On the lower arm of a welding robot, which swings at up to 230°/s, a 32 mm cable conduit must be gripped so that it neither slides nor turns, through a rubber bush 37 mm across and 14 mm long that is to be squeezed to 36 mm against a flat pad. The pad is about 102 mm across the conduit and 76 mm along it, with M6 threads 35 mm to each side of its centre and 22 mm up and down from there. A spring clip for a second conduit has to stand on top, over the pad's centre, on two M3 screws 9 mm apart along the conduit; spatter is about, and the yearly number is 4,000.

One saddle can do both jobs: hold the first conduit under it and carry the second on its back. I bend it from 3 mm S235 sheet, which stands spatter and takes its form from a laser cut and four bends.

The tunnel is 36 mm wide and 36 mm high inside, so the 37 mm bush is squeezed as the feet come down on the pad. The flat top gives the clip a seat, and its two M3 threads have six pitches in the sheet.

The saddle is 98 mm across and 68 mm long, inside the pad. All bends have a 3 mm inside radius. The foot is flat from 24 mm off the centre, so an M6 head at 35 mm sits 6 mm clear of the bend. Four screws keep the long saddle from rocking when the arm reverses.

The cut edges are tumbled, since cables lie against them, and the piece is painted.

The part in CadQuery (millimetres):

```python
"""Conduit clamp. A saddle over the harness conduit; its feet lie on z = 0."""

import cadquery as cq

CLEARANCE = {3: 3.4, 4: 4.5, 5: 5.5, 6: 6.6, 8: 9, 10: 11, 12: 13.5, 16: 18}

CLIP_SCREWS = [(0, 9 / 2), (0, -9 / 2)]
BUSH_SEAT = 36
CLAMP_AT = (-51, 292)
CLAMP_SIZE = (98, 68)
CLAMP_GAP = (BUSH_SEAT, BUSH_SEAT)
CLAMP_SHEET = 3
CLAMP_SCREWS = [(u, v) for u in (-86, -16) for v in (270, 314)]

(long, wide), (gap, high), t = CLAMP_SIZE, CLAMP_GAP, CLAMP_SHEET


def bends(*levels):
    """Picks the bend edges at those levels, leaving out the ends of the feet."""
    return lambda e: abs(e.Center().x) < long / 2 - 1 and any(abs(e.Center().z - z) < 0.01 for z in levels)


part = (
    cq.Workplane("XZ")
    .polyline([
        (-long / 2, 0), (-gap / 2, 0), (-gap / 2, high), (gap / 2, high), (gap / 2, 0), (long / 2, 0),
        (long / 2, t), (gap / 2 + t, t), (gap / 2 + t, high + t), (-gap / 2 - t, high + t), (-gap / 2 - t, t), (-long / 2, t),
    ])
    .close()
    .extrude(wide / 2, both=True)
)
part = part.edges("|Y").filter(bends(t, high)).fillet(t)
part = part.edges("|Y").filter(bends(0, high + t)).fillet(2 * t)

clamp_holes = (
    cq.Workplane("XY")
    .pushPoints([(u - CLAMP_AT[0], v - CLAMP_AT[1]) for u, v in CLAMP_SCREWS])
    .circle(CLEARANCE[6] / 2)
    .extrude(t)
)
clip_holes = cq.Workplane("XY").workplane(offset=high).pushPoints(CLIP_SCREWS).circle(3 / 2).extrude(t)

result = part.cut(clamp_holes).cut(clip_holes)
```
